Design the pulley on a servo motor that drives one wrist axis of a robot through a toothed belt. The belt is HTD 8M, 20 mm wide and 600 long, and runs at 1:1 to a 34-tooth pulley 164 mm away, which has a flange on the side away from the motor. Counted from the motor's mounting face, the belt lies from 28 to 48 mm; the motor's shaft is 24 mm across and 50 long, with an 8 mm wide key from 14 to 46 mm. Motor and pulley are put in together through a 100 mm opening. The drive reverses constantly, at up to 3,000 rpm and 27 N m, in a dry, closed housing. Yearly need: 1,000.

A 1:1 drive fixes 34 teeth and an outside diameter of 85.2 mm. The peak then pulls the belt with 27/0.0433 = 620 N.

Because the motor reverses all the time, inertia counts. Aluminium 7075-T6 has about a third of the inertia of the same shape in steel. Rim and bore are turned in one chucking so that they run true, and the grooves are then milled.

The toothed rim is 22 mm wide, 1 mm more than the belt on each side. It has one flange, on the motor's side, because the other pulley guides the belt's far edge. At 89 mm across, the flange passes the 100 mm opening with 5.5 mm to spare all round.

A 48 mm hub reaches back to 8 mm from the motor's face, so the bore covers the whole key. Over the keyway 8.7 mm of wall remain. The bore is 0.03 mm tight and goes on warm, which keeps the key from hammering.

The part in CadQuery (millimetres):

```python
"""A5 motor pulley. z = 0 is the toothed rim's edge at the flange, 27 mm from the motor's mounting face; z points away from the motor."""

import math
import cadquery as cq

SHRUNK = 0.03  # interference of the shrink fit
KEY_W, KEY_H, KEY_DEPTH = 8, 7, 4  # width, height, depth in the shaft: DIN 6885
SHAFT_D = 24
SLIDE_FACE_X = -185
EDGE = 0.5  # lead-in chamfer on each square outside corner

BELT_PITCH = 8
PULLEY_W = 22
PULLEY_FLANGE = 2
GROOVE_W = 5.3
GROOVE_DEPTH = 3.6
TIP_ROUND = 1
PITCH_LINE = 0.686
ARM_TEETH = 34
A5_BELT_X = -168
PULLEY_D = round(ARM_TEETH * BELT_PITCH / math.pi - 2 * PITCH_LINE, 2)
GROOVE_R = PULLEY_D / 2 - GROOVE_DEPTH + GROOVE_W / 2  # to the centre of a groove's round floor

HUB_D = 48
LOW = SLIDE_FACE_X - 2 - A5_BELT_X


def turned_body():
    """Teeth from z = 0 upward; the one flange and the hub lie below."""
    bore_r = (SHAFT_D - SHRUNK) / 2
    hub_r = HUB_D / 2
    flange_r = (round(PULLEY_D) + 4) / 2
    rim_r = PULLEY_D / 2
    profile = [
        (bore_r + EDGE, LOW),
        (hub_r - EDGE, LOW),
        (hub_r, LOW + EDGE),
        (hub_r, -PULLEY_FLANGE),
        (flange_r - EDGE, -PULLEY_FLANGE),
        (flange_r, -PULLEY_FLANGE + EDGE),
        (flange_r, -EDGE),
        (flange_r - EDGE, 0),
        (rim_r, 0),
        (rim_r, PULLEY_W - EDGE),
        (rim_r - EDGE, PULLEY_W),
        (bore_r + EDGE, PULLEY_W),
        (bore_r, PULLEY_W - EDGE),
        (bore_r, LOW + EDGE),
    ]
    return cq.Workplane("XZ").polyline(profile).close().revolve(360, (0, 0, 0), (0, 1, 0))


def groove_flank():
    """Where a tooth's rounded tip leaves the rim, the middle of the rounding, and where it runs into the floor of the groove on +x."""
    r, apart, floor = PULLEY_D / 2 - TIP_ROUND, GROOVE_W / 2 + TIP_ROUND, cq.Vector(GROOVE_R, 0)
    angle = math.acos((r**2 + GROOVE_R**2 - apart**2) / (2 * r * GROOVE_R))
    centre = cq.Vector(r * math.cos(angle), r * math.sin(angle))
    rim = centre * (PULLEY_D / 2 / r)
    flank = floor + (centre - floor) * (GROOVE_W / 2 / apart)
    middle = centre + ((rim - centre) + (flank - centre)).normalized() * TIP_ROUND
    return rim, middle, flank


def belt_groove():
    rim, middle, flank = groove_flank()
    return (
        cq.Workplane("XY")
        .moveTo(rim.x + 2, -rim.y)
        .lineTo(rim.x, -rim.y)
        .threePointArc((middle.x, -middle.y), (flank.x, -flank.y))
        .threePointArc((GROOVE_R - GROOVE_W / 2, 0), (flank.x, flank.y))
        .threePointArc((middle.x, middle.y), (rim.x, rim.y))
        .lineTo(rim.x + 2, rim.y)
        .close()
        .extrude(PULLEY_W)
    )


groove = belt_groove().val()
grooves = (
    cq.Workplane("XY")
    .polarArray(0, 0, 360, ARM_TEETH)
    .eachpoint(lambda loc: groove.moved(loc))
)

keyway_reach = SHAFT_D / 2 + KEY_H - KEY_DEPTH + 0.3
keyway = (
    cq.Workplane("XY", origin=(0, 0, LOW))
    .center(keyway_reach / 2, 0)
    .rect(keyway_reach, KEY_W)
    .extrude(PULLEY_W - LOW)
)

result = turned_body().cut(grooves).cut(keyway)
```
